- Drives a wing's wheel from a small motor that reverses about 27 times a second.
- Motor shaft: 1.0 mm across, standing 4.5 mm out of the motor's face, which is the datum. The motor can't take a heavy axial push.
- Wheel: nylon, 70 teeth, module 0.3, 20° pressure angle, profile shift −0.5 at its working size. Its axis is 11.55 mm away, and its teeth lie 0.6 to 1.8 mm above the datum.
- Reduction needed: 10:1.
- Torque at the motor: 0.88 N·mm peak.
- Already on its motor, the part passes through a 5 mm opening at assembly.
- Indoors, dry to normal humidity. 10 a year.

Ten to one on a 70-tooth wheel means seven teeth. The wheel gives back half a module, so the pinion takes a shift of +0.5, which also thickens its small teeth. At the full 3.0 mm outside diameter they would run to a point. At 2.9 mm a flat of 0.07 mm remains.

Free-cutting steel is turned to a blank, hobbed on its bore and blackened. The tooth root sees 6 × 0.84 × 0.625 / (1.2 × 0.46²) = 12 MPa, which is little for steel.

A press fit would load the motor, so the bore is 1.02 mm and takes retaining compound. Over a length of 2.5 mm the bond carries about 0.2 MPa. The same length overlaps the wheel on both sides. A 0.1 mm chamfer at the lower end helps the bore on to the shaft, and 0.3 mm of steel stays between bore and tooth root.

The part in FreeCAD (millimetres):

```python
"""Pinion. z = 0 is its lower end, which sits 0.2 mm above the motor's face."""

import math
import FreeCAD as App
import Part
from FreeCAD import Vector

MODULE, PRESSURE_ANGLE = 0.3, 20
PINION_TEETH = 7
SHIFT = 0.5                             # added to the pinion, taken off the gear
BACKLASH = 0.025                        # off each wheel's teeth
PINION_D = 2.9
PINION_L = 2.5
PINION_BORE = 1.02
LEAD_IN = 0.1


def polar(r, angle):
    return Vector(r * math.cos(math.radians(angle)), r * math.sin(math.radians(angle)), 0)


def toothed(teeth, shift, tip_d):
    """Involute outline with a tooth on +X."""
    pitch_r, alpha = MODULE * teeth / 2, math.radians(PRESSURE_ANGLE)
    base_r, root_r, tip_r = pitch_r * math.cos(alpha), pitch_r - MODULE * (1.25 - shift), tip_d / 2
    thickness = MODULE * (math.pi / 2 + 2 * shift * math.tan(alpha)) - BACKLASH

    def half(r):
        at = math.acos(min(base_r / r, 1))
        return math.degrees(thickness / 2 / pitch_r + math.tan(alpha) - alpha - math.tan(at) + at)

    def arc(r, start, end):
        return Part.Arc(polar(r, start), polar(r, (start + end) / 2), polar(r, end)).toShape()

    start_r, step = max(base_r, root_r), 360 / teeth
    radii = (start_r, (2 * start_r + tip_r) / 3, tip_r)
    edges = []
    for k in range(teeth):
        a = k * step
        for way in (-1, 1):
            edges.append(Part.Arc(*[polar(r, a + way * half(r)) for r in radii]).toShape())
            if root_r < start_r:
                edges.append(Part.LineSegment(polar(root_r, a + way * half(root_r)),
                                              polar(start_r, a + way * half(start_r))).toShape())
        edges.append(arc(tip_r, a - half(tip_r), a + half(tip_r)))
        edges.append(arc(root_r, a + half(root_r), a + step - half(root_r)))
    return Part.Face(Part.Wire(Part.sortEdges(edges)[0]))


pinion = toothed(PINION_TEETH, SHIFT, PINION_D).extrude(Vector(0, 0, PINION_L))
pinion = pinion.cut(Part.makeCylinder(PINION_BORE / 2, PINION_L))
pinion = pinion.cut(Part.makeCone(PINION_BORE / 2 + LEAD_IN, PINION_BORE / 2, LEAD_IN))

result = pinion
Part.show(result)
```
